- Turns a blower's air toward the plastic that a printer's nozzle has just laid. One sits on each side of the head.
- Datum: the nozzle's tip; x outward, z up.
- Blower: 40 mm wide and 10 thick, x = 41.5 to 51.5. It blows down from z = 28 through a mouth 26 mm wide and 8 deep. It draws in through a 26 mm hole in its outer face, centred at y = 0, z = 48, which must stay open.
- Blower screws: M3 at y = ±16.5, z = 31.5, entered from outside at x = 51.5.
- The heater block reaches x = 15 and may be at 320 °C; chamber air is at 70 °C.
- The finished layer lies at z = 0, and nothing may touch it.
- Keep it light, as it rides on the head. 300 a year.

At 300 a year a mould won't pay, and a curved hollow spout can't be folded. Printing it in PA12 powder gives the closed channel in one piece without supports.

The spout ends 27 mm from the nozzle, 12 mm clear of the heater block. Whether PA12 keeps its shape there in a hot chamber has to be tested. Its underside stays 3 mm above the finished layer.

The channel keeps the blower's 26 mm width and narrows only in height, from 7.6 mm at the inlet to 3.6 at the outlet. The area falls from 198 to 94 mm², so the air leaves about twice as fast. A rounded heel and throat turn it through the bend, and the roof slopes down toward the nozzle.

Above and below the channel the walls are 1.2 mm; beside it they are 7 mm, out to the blower's full width. A 2 mm tab lies on the blower's outer face, under the blower's own screws. The duct is symmetrical in y, so turned round it fits the other side.

The model, in OpenSCAD:

```openscad
// Cooling duct.

$fn = 96;

T = 1.5;
CLEAR_3 = 3.4;  // clearance hole, ISO 273 medium
HEAD_W = 80;
BLOWER = 40;
BLOWER_HOLES = 33;
BLOWER_Z = 48;
FAN_T = 10;
BLOWER_MOUTH = 26;
SPOUT_X = 27;
SPOUT_ZS = [3, 9];
SPOUT_WALL = 1.2;
SPOUT_HEEL = [5, 12];    // height, radius
SPOUT_THROAT = [13, 4];  // height, radius
SPOUT_TAB_T = 2;
SPOUT_TAB_H = 14;
eps = 0.01;

inner = HEAD_W / 2 + T;
top = BLOWER_Z - BLOWER / 2;
low = SPOUT_ZS[0];
high = SPOUT_ZS[1];
outer = inner + FAN_T;

// Points of the arc that rounds corner p, on the way from a to b.
function rounded(a, p, b, r) =
    let (
        u = (a - p) / norm(a - p),
        v = (b - p) / norm(b - p),
        half = acos(u * v) / 2,
        c = p + (u + v) / norm(u + v) * r / sin(half),
        from = p + u * r / tan(half) - c,
        start = atan2(from[1], from[0]),
        turn = sign(cross(p - a, b - p)) * (180 - 2 * half),
        n = ceil($fn / 4)
    )
    [for (i = [0:n]) c + r * [cos(start + turn * i / n), sin(start + turn * i / n)]];

// Side view of the duct, in x and z: t insets the walls, over lengthens both open ends.
module side(t = 0, over = 0) {
    back_top = [inner + t, top + over];
    front_top = [outer - t, top + over];
    heel = [outer - t, SPOUT_HEEL[0] + t];
    spout_low = [SPOUT_X, low + t];
    spout_high = [SPOUT_X, high - t];
    throat = [inner + t, SPOUT_THROAT[0] - t];

    polygon([
        back_top,
        front_top,
        each rounded(front_top, heel, spout_low, SPOUT_HEEL[1] - t),
        spout_low,
        each over > 0 ? [spout_low - [over, 0], spout_high - [over, 0]] : [],
        spout_high,
        each rounded(spout_high, throat, back_top, SPOUT_THROAT[1] + t)
    ]);
}

module duct() {
    rotate([90, 0, 0])
        difference() {
            linear_extrude(BLOWER, center = true)
                side();
            linear_extrude(BLOWER_MOUTH, center = true)
                side(SPOUT_WALL, eps);
        }
}

// tab under the blower's screws
module tab() {
    difference() {
        translate([outer, -BLOWER / 2, top - SPOUT_TAB_H / 2])
            cube([SPOUT_TAB_T, BLOWER, SPOUT_TAB_H]);
        for (y = [-1, 1] * BLOWER_HOLES / 2)
            translate([outer - eps, y, BLOWER_Z - BLOWER_HOLES / 2])
                rotate([0, 90, 0])
                    cylinder(d = CLEAR_3, h = SPOUT_TAB_T + 2 * eps);
    }
}

union() {
    duct();
    tab();
}
```
